A gearmotor hangs under a roller bed and drives it through two chains, one toward each end. Design what it hangs in. Datum: the axis and underside of a bed rail 50 mm wide with 10 mm corner radii, which has a butt joint here.

- The motor's shaft crosses the rail at right angles, 101.6 mm below its underside.
- Its feet are 90 mm under the shaft: four M10 threads, 110 × 110 mm, centred 71 mm to the inner side of the rail axis. An 8 mm pack of shims goes under them.
- The chains run 44 and 72 mm to the outer side. At the motor's peak torque each pulls up with 3.7 kN.
- The motor must shift 12 mm either way along the rail to even the chains.
- Cable holes in the rail, 250 mm either side of the joint, stay free.
- 40 a year.

A U of 15 mm S235, laser-cut and folded twice, makes floor and hangers in one piece. The floor is 320 mm long and the sides 214.6 mm high: 101.6 + 90 + 8 of shims + 15 of sheet. One side is welded to each half of the rail, so the cradle bridges the joint and stays 90 mm clear of the cable holes' centres.

The U is 190 mm wide to carry the feet, but a weld reaches only about 40 mm of each side, as the rail's corners round away. The chains turn it there with 3.7 × (44 + 72) = 429 N m. On two edges of 40 × 15 mm that is 54 MPa, plus 6 MPa of direct load.

Four 11 mm slots with 25.4 mm between end centres give 12.7 mm of shift each way.

The floor works hardest. The chains pull beyond the outer pair of screws, which take up to about 8 kN each, so its stiffness should be proved at the motor's peak torque. It also sets the sheet's thickness: its outer half, 95 × 15 mm less an 11 mm slot, is held by the screws and by a side that is up to 110 mm away once the motor is shifted. The side is of the same sheet and gives way, so about two thirds of the moment falls at the screws: 8 × 110 × 2 / 3 = 587 N m. That is about 190 MPa, where S235 yields at 235. A sheet of 8 mm would stand at over 650 MPa, and one of 12 mm still at nearly 300.

The thicker floor needs longer screws into the feet, which are asked of their designer as M10 × 35 instead of 30. They reach 12 mm into the feet with all the shims in, and 20 mm of the 25 mm threads with none.

The model, in OpenSCAD:

```openscad
// Motor cradle, with x along the rail and the rail's joint over x = 160.
//
// y = 0 lies 71 to the inner side of the rail's axis, and z = 0 is the floor's underside, 214.6 below the rail's.

$fn = 96;
eps = 0.01;

BOTH = [-1, 1];
CLEAR_10 = 11;  // clearance hole for M10
BEND_RATIO = 1.25;  // inside radius over thickness
BED_TUBE = [50, 100, 5];
CHAIN_PITCH = 12.7;
CHAIN_LINKS = 104;
SPROCKET_TEETH = 15;
ROLLER_PITCH = (CHAIN_LINKS - SPROCKET_TEETH) / 2 * CHAIN_PITCH;
UCP205_H = 36.5;
RISER = [140, 40, 80];
DRIVE_LINKS = 82;
GEARMOTOR_H = 90;
GEARMOTOR_GRID = [110, 110];
DRIVE_CENTRES = (DRIVE_LINKS - SPROCKET_TEETH) / 2 * CHAIN_PITCH;
DRIVE_DROP = sqrt(pow(DRIVE_CENTRES, 2) - pow(ROLLER_PITCH / 2, 2));
CRADLE = [320, 190, 15];  // a floor of 12 would yield at the motor's peak torque
MOTOR_PACKER = [150, 145, 8];  // leaves that come out to tension both drive chains; here as one
CRADLE_H = DRIVE_DROP + GEARMOTOR_H + MOTOR_PACKER[2] + CRADLE[2] - UCP205_H - RISER[2] - BED_TUBE[1];

// Rectangle from the origin with its two lower corners rounded.
module trough(width, height, r) {
    hull() {
        for (x = [r, width - r])
            translate([x, r]) circle(r);
        translate([0, r]) square([width, height - r]);
    }
}

// Sheet on z = 0 from x = 0 to base, folded up at both ends.
module folded(base, flange, width, t) {
    r = BEND_RATIO * t;
    rotate([90, 0, 0])
        linear_extrude(width, center = true)
            difference() {
                trough(base, flange, r + t);
                translate([t, t]) trough(base - 2 * t, flange - t + eps, r);
            }
}

// Slot along x, cut upwards from z = 0.
module slot(separation, d, depth) {
    translate([0, 0, -eps])
        linear_extrude(depth + 2 * eps)
            hull()
                for (i = BOTH)
                    translate([i * separation / 2, 0]) circle(d = d);
}

difference() {
    folded(CRADLE[0], CRADLE_H, CRADLE[1], CRADLE[2]);
    for (i = BOTH, j = BOTH)
        translate([CRADLE[0] / 2 + i * GEARMOTOR_GRID[0] / 2, j * GEARMOTOR_GRID[1] / 2, 0])
            slot(2 * CHAIN_PITCH, CLEAR_10, CRADLE[2]);  // to even out the two drive chains
}
```
